This piece joins a mower's spiked drum to its wheel hub. The drum is an aluminium shell, 588 mm inside.

Measure from the hub's face, outward positive. The shell runs from -118 to +420 mm. The hub has a flange of 170 mm, a pilot of 94 mm and five M12 bolts on a 140 mm circle. A loose clamp ring of the same outside diameter lies under the bolt heads.

The drive puts in up to 1,100 N m. At worst the whole machine, 4.7 kN, stands on a spike 385 mm out from the hub's face, and this load goes round with every turn. Mud and wet grass are normal. Keep the weight low. The quantity is 80 a year.

The eccentric load tips the drum with 4.7 x 0.385 = 1.8 kN m, reversing each turn. A flat disc would take that in bending, like a lid. A dish takes most of it in its own plane, and it also reaches from the hub's face to the middle of the shell.

The flat centre runs out to a radius of 88 mm, just past the clamp ring. A 20 mm bend follows, then a cone at 36 degrees that meets the shell about 146 mm out. There the dish is welded to the shell, far from the highly stressed centre, since welding softens 5052-H32.

It is 5 mm thick. If the clamping slipped, 1,100 N m would put 3.1 kN on each bolt, or 52 MPa on the hole's edge.

Spinning over a mandrel suits 80 a year without a press tool. The centre is bored 94.4 mm for the pilot, and five 13.5 mm holes are drilled.

CAD program (OpenSCAD, mm):

```openscad
// Drum disc.

$fn = 96;

WHEEL_PCD = 140;
WHEEL_PILOT = 94;
DRUM_R = 300;
DRUM_T = 6;
DISC_T = 5;
DISH_FLAT = 88;
DISH_BEND = 20;
DISH_SLOPE = 36;
DRUM_INSIDE = DRUM_R - DRUM_T - 0.2;  // the shell is strapped tight round the disc before its seam is welded
CLEAR_12 = 13.5;
BEND_STEPS = 12;
eps = 1;

// On the dish's bend, or run beyond its end; out is measured from the hollow side.
function dish_point(angle, out = 0, run = 0) =
    let (r = DISH_BEND + out)
    [DISH_FLAT + r * sin(angle) + run * cos(angle), DISH_BEND - r * cos(angle) + run * sin(angle)];

function dish_bend(out = 0) = [for (k = [0 : BEND_STEPS]) dish_point(DISH_SLOPE * k / BEND_STEPS, out)];

DISH_RUN = (DRUM_INSIDE - dish_point(DISH_SLOPE, DISC_T)[0]) / cos(DISH_SLOPE);

module ring(count, r) {
    for (k = [0 : count - 1])
        rotate([0, 0, 360 * k / count])
            translate([r, 0, 0])
                children();
}

// Holes under z = 0, down to depth.
module hole(d, depth) {
    translate([0, 0, -depth - eps])
        cylinder(d = d, h = depth + 2 * eps);
}

// A dish, which bears the wheel's moment in its plane; nothing is welded to it within 240 of the axle.
//
// z points outward from the flat centre's outer face; the hub's face lies at z = -5.
module drum_disc() {
    bore = WHEEL_PILOT / 2 + 0.2;
    inside = dish_bend();
    difference() {
        rotate_extrude($fn = 360)
            polygon(concat(
                [[bore, 0], [bore, -DISC_T]],
                dish_bend(DISC_T),
                [dish_point(DISH_SLOPE, DISC_T, DISH_RUN), dish_point(DISH_SLOPE, 0, DISH_RUN)],
                [for (k = [BEND_STEPS : -1 : 0]) inside[k]]
            ));
        ring(5, WHEEL_PCD / 2)
            hole(CLEAR_12, DISC_T);
    }
}

drum_disc();
```
